The pinch lever of a wire feeder swings on this pin. Operators take the lever off to clean the rollers, so the pin must come out with bare fingers.

Zero is the face of the aluminium feeder body, which has an M4 thread 7.5 mm deep. The lever lies on that face; it's 8 mm thick with a reamed 6 mm hole. It must swing freely without rocking.

The lever pushes the pin sideways with 13 N at 4 mm from the face. Because the roller sits off to one side, it also tilts the pin with 0.2 N m. A guide block stands beside the pin, its edge 8.8 mm from the pin's axis, and rises to 20 mm; fingers have to get hold of the pin beyond it. Flux vapour is always present. Yearly need: 300.

The part is a shoulder screw with its grip moved outward. The bearing length is 5.96 mm across and 8.1 mm long: 0.04 mm of play in the lever's hole, and 0.1 mm endways, so tightening the pin doesn't jam the lever. An 8 mm collar keeps the lever on.

Fingers can't get in beside the guide block, so a 5 mm stem carries the grip past it. The grip is 8 mm across and ends 29 mm from the face, 9 mm beyond the block.

The M4 thread reaches 6 mm into the body. A relief, 3 mm across, lets the shoulder seat flat. It's the weakest section: if the shoulder carried nothing, 0.2 N m plus 13 N at 5.3 mm from the relief's inner end would give about 101 MPa there, which stainless 303 bears. The same steel resists flux.

All of it is turned from bar, the thread's end first.

The model, in FreeCAD:

```python
"""Lever pivot. A shoulder screw with a knurled grip, whose knurl isn't drawn; it comes out when the lever is taken off for cleaning."""

import FreeCAD as App
import Part
from FreeCAD import Vector

LEVER_T = 8
PIVOT_D = 6


def turned(profile):
    """Revolves (diameter, z) points about z."""
    points = [Vector(d / 2, 0, z) for d, z in profile]
    face = Part.Face(Part.makePolygon(points + points[:1]))
    return face.revolve(Vector(0, 0, 0), Vector(0, 0, 1), 360)


run, shoulder = PIVOT_D - 0.04, LEVER_T + 0.1
pivot = turned([(0, -6), (3.2, -6), (4, -5.6), (4, -1.3), (3, -1.3), (3, 0), (run, 0), (run, shoulder), (8, shoulder), (8, shoulder + 3), (5, shoulder + 4.5), (5, 22), (8, 23.5), (8, 29), (0, 29)])

result = pivot
Part.show(result)
```
